- Keeps up to three servo leads away from a robot's moving leg.
- Datum: the rear face of a servo, midway between two M2 threads at x = ±10.25, 4 mm deep.
- A leg cheek sweeps past on one side, its outer face at x = 20. At the bracket's height it stays at least 15 mm ahead of the rear face. The leads must run outside it.
- Leads: flat, 1.3 x 3.9, standing on edge side by side at 1.4 pitch. They are tied 6.5 mm ahead of the rear face with a cable tie 2.5 wide and 1 thick, which must not slip off.
- Needed on left and right legs, at hip and ankle.
- Load: a finger caught in the leads, 10 N in any direction.
- 4,000 a year.

An L of 1.5 mm 5052-H32, laser cut with one fold, reaches round the corner of the servo. Its short leg stands at x = 20.5 to 22, half a millimetre outside the sweeping cheek, and the leads lie on its outer face. The tie behind it is 1 mm thick and reaches in to x = 19.5, past the cheek's outer face. It still clears, as the short leg ends 10.5 mm ahead of the rear face and the cheek stays at least 15 mm ahead.

The tie fixes the width. Three leads at 1.4 mm need a neck of 4.2 mm. Notches 3.5 mm long take the 2.5 mm tie, and the sheet beyond them is 1 mm wider a side, as much as the tie is thick, so it cannot slide off.

A 10 N pull to the rear acts on the leads, 13.7 mm from the nearer screw. Beside that 2.2 mm hole 4 mm of sheet is left, which gives 91 MPa against a yield of 193. The worst pull slants outward as well: its lever is 15.5 mm, and it gives 104 MPa.

The piece is symmetrical about its long centre line. Turned over, it fits the other leg.

The part in CadQuery (millimetres):

```python
"""Lead bracket. Lies across the roll servo's rear face, and holds the leads outside the cheek that sweeps past it.
y points to the rear, and the servo's rear face lies at y = 55.5; x = 0 and z = 0 are midway between its two threads."""

import cadquery as cq

T = 1.5
THICK = 2.0
M2_CLEAR = 2.2
CASE_SIDE = 10.25
HORN = 18.5
ROLL_BACK = 19.5
TIE_SLOT = (1.5, 3.5)
NECK = 4.2
BARB = 1
TONGUE = 4
BRACKET_X = 22
BRACKET_TAIL = 13
BRACKET_TIE = 49
YOKE = 17.5
ROLL_Y = YOKE + HORN

y = ROLL_Y + ROLL_BACK + T
end = BRACKET_TIE - TONGUE

# The folded strip, with its bend and the rounded end of its tongue
bracket = (
    cq.Workplane("XY")
    .polyline([
        (-BRACKET_TAIL, y),
        (BRACKET_X, y),
        (BRACKET_X, end),
        (BRACKET_X - T, end),
        (BRACKET_X - T, y - T),
        (-BRACKET_TAIL, y - T),
    ])
    .close()
    .extrude(NECK / 2 + BARB, both=True)
    .edges("|Z").edges(cq.selectors.NearestToPointSelector((BRACKET_X, y, 0))).fillet(2 * T)
    .edges("|Z").edges(cq.selectors.NearestToPointSelector((BRACKET_X - T, y - T, 0))).fillet(T)
    .edges("|X and <Y").fillet(1)
)

# Room for a tie beside its neck: a notch in the tongue on each of the sides
tie_slots = (
    cq.Workplane("YZ", origin=(BRACKET_X, BRACKET_TIE, 0))
    .pushPoints([(0, s * (NECK + TIE_SLOT[0]) / 2) for s in (1, -1)])
    .rect(TIE_SLOT[1], TIE_SLOT[0])
    .extrude(THICK, both=True)
    .edges("|X").fillet(0.4)
)

screw_holes = (
    cq.Workplane("XZ", origin=(0, y, 0))
    .pushPoints([(CASE_SIDE, 0), (-CASE_SIDE, 0)])
    .circle(M2_CLEAR / 2)
    .extrude(THICK, both=True)
)

result = bracket.cut(tie_slots).cut(screw_holes)
```
